This is the input pinion of a winch's planetary gearbox. A hexagon shaft, 7.938 mm across flats, drives it with up to 12 N m, at about 1,700 rpm under load and 8,700 without. It meshes with three planets spaced evenly on a 27 mm radius: module 1.5, 24 teeth, 20 degrees, profile shift -0.3. Nothing but the planets centres it, and it should share its load among them. Along the axis, a hard wear plate stands at 0, the planets run from 0.2 to 10.2, and the flange of the shaft's bush stands at 14.0. The pinion must not drift out of mesh between these two. It runs in grease, and we need 10,000 a year.

A centre distance of 27 mm at module 1.5 makes 36 teeth in all, so the sun has 12. Without correction, 20 degree teeth are undercut below 17. A shift of (17 - 12) / 17 = 0.29 just avoids that, so I take +0.3, which also matches the planets' -0.3.

Each mesh carries 12 N m / 9 mm / 3 = 444 N, on teeth that meet a planet 3 x (1 - 1/6) = 2.5 times every turn, as the carrier follows at a sixth of the speed, so it is 16MnCr5, hobbed and case-hardened. The teeth run the full length, so the hob passes straight through.

The length is 13.64. A pinion only as wide as the planets could slide almost 4 mm out of mesh; this one has 0.4 of float. The bore is a hexagon of 8.14 across flats. Its 0.2 of play lets the sun settle between the three planets, and 2.9 mm of steel remains between its corners and the tooth roots.

CAD program (CadQuery, mm):

```python
"""First sun. z = 0 is its end by the wear plate, 0.2 from the plate in the middle of its float."""

import math
import cadquery as cq

SUPPORT_X = 114
SUPPORT_T = 28
FACE_X = SUPPORT_X + SUPPORT_T
STAGES = {1: dict(module=1.5, sun=12, shift=0.3, width=10, drive_t=3.42, back_t=2.28),
          2: dict(module=1.5, sun=12, shift=0.3, width=15, drive_t=6.35, back_t=2.28),
          3: dict(module=2, sun=15, shift=0.15, width=22, drive_t=7.94, back_t=4.76)}
PRESSURE_ANGLE = 20
BACKLASH = 0.08
END_PLAY = 0.2
THRUST_T = 2.2
GASKET_T = 0.5
HEX_AF = 7.938
HEX_PLAY = 0.2
WEAR_T = {1: 0.61, 2: 0, 3: 0}
SPAN = {k: WEAR_T[k] + s["width"] + 2 * END_PLAY for k, s in STAGES.items()}
STACK = {k: s["drive_t"] + SPAN[k] + s["back_t"] for k, s in STAGES.items()}
CARRIER_X = {k: FACE_X + 1.5 + sum(STACK[j] + THRUST_T + END_PLAY for j in STAGES if j > k) for k in STAGES}
PLANET_X = {k: CARRIER_X[k] + s["drive_t"] + WEAR_T[k] + END_PLAY for k, s in STAGES.items()}
OUTPUT_RING_L = 38
HOUSING_L = 46
HOUSING_X = FACE_X + OUTPUT_RING_L
COVER_X = HOUSING_X + HOUSING_L + GASKET_T
SUN_L = {1: COVER_X - 1.2 - PLANET_X[1], 2: PLANET_X[1] - END_PLAY - WEAR_T[1] - PLANET_X[2], 3: PLANET_X[2] - END_PLAY - PLANET_X[3]}


def polar(r, angle):
    return r * math.cos(math.radians(angle)), r * math.sin(math.radians(angle))


def flanks(module, teeth, shift=0.0, thinner=BACKLASH, tip=1.0, root=1.25):
    """Points up one involute flank and down the other, for each tooth; the first tooth lies on x."""
    pitch, alpha = module * teeth / 2, math.radians(PRESSURE_ANGLE)
    base, r0, r1 = pitch * math.cos(alpha), pitch + module * (shift - root), pitch + module * (shift + tip)
    half = (module * (math.pi / 2 + 2 * shift * math.tan(alpha)) - thinner) / (2 * pitch) + math.tan(alpha) - alpha
    radii = [r0 + (r1 - r0) * k / 4 for k in range(5)]
    rolls = [math.acos(min(base / r, 1)) for r in radii]
    side = [(r, math.degrees(half - math.tan(a) + a)) for r, a in zip(radii, rolls)]
    return [[polar(r, 360 * k / teeth + way * a) for r, a in side[::-way]] for k in range(teeth) for way in (-1, 1)]


def toothed(sides):
    """The closed outline along these flanks."""
    outline = cq.Workplane("XY").moveTo(*sides[-1][-1])
    for side in sides:
        outline = outline.lineTo(*side[0]).spline(side[1:], includeCurrent=True)
    return outline.close()


k = 1

s = STAGES[k]
bore = cq.Workplane("XY").polygon(6, (HEX_AF + HEX_PLAY) / math.cos(math.pi / 6)).extrude(SUN_L[k])
sun = toothed(flanks(s["module"], s["sun"], s["shift"])).extrude(SUN_L[k]).cut(bore)

result = sun
```
